Below each end of the roller row on a coil winder's mast, two ceramic eyelets are to hang in which wire can be led. What holds them is fixed to the front edge of a 6 mm thick cheek by one M4 thread; from that thread the cheek reaches 7 mm further down, and the eyelets, with barrels 6 mm in diameter and 4 mm long and flanges of 8.5 mm, belong 59.5 and 113 mm below it, facing forward. A wire at 30 N that bends by 30 degrees in an eyelet pulls it forward or back with 15.5 N, while one that pulls sideways should be able to swing the holder into line. Hands threading wire will knock against it, and the two on each machine make 1,000 a year.

Two eyelets under one screw need no more than a flat strip. It is laser-cut from 3 mm spring steel, 15 × 127 mm, then tumbled and blackened.

A single 4.5 mm hole lets the strip turn about its screw, so a sideways pull swings it into line instead of bending it.

Forward pull bends it most at that hole: 15.5 × 113 / (10.5 × 3² / 6) = 111 MPa, and the lower eyelet moves by about 1 mm. At 2 mm thickness it would move 3.6 mm. Spring steel takes this easily and also returns after a knock.

The eyelets are glued into 6.1 mm holes. The 15 mm width leaves 4.4 mm of steel beside each and gives the 8.5 mm flange a full seat. With 3 mm of strip round a 4 mm barrel, three quarters of its length is held.

CAD program (CadQuery, mm):

```python
"""Eyelet strip."""

import cadquery as cq

CLEAR = {3: 3.4, 4: 4.5, 5: 5.5, 6: 6.6, 8: 9}
EYE_HOLE = 6.1
HANGER = (15, 127, 3)
HANGER_TOP = 6
EYELETS = (59.5, 113)


def make_eyelet_strip():
    w, length, t = HANGER
    return (
        cq.Workplane("XY")
        .center(0, HANGER_TOP - length / 2)
        .rect(w, length)
        .extrude(t)
        .edges("|Z")
        .fillet(1)
        .copyWorkplane(cq.Workplane("XY", origin=(0, 0, t)))
        .hole(CLEAR[4])
        .copyWorkplane(cq.Workplane("XY", origin=(0, 0, t)))
        .pushPoints([(0, -v) for v in EYELETS])
        .hole(EYE_HOLE)
    )


result = make_eyelet_strip()
```
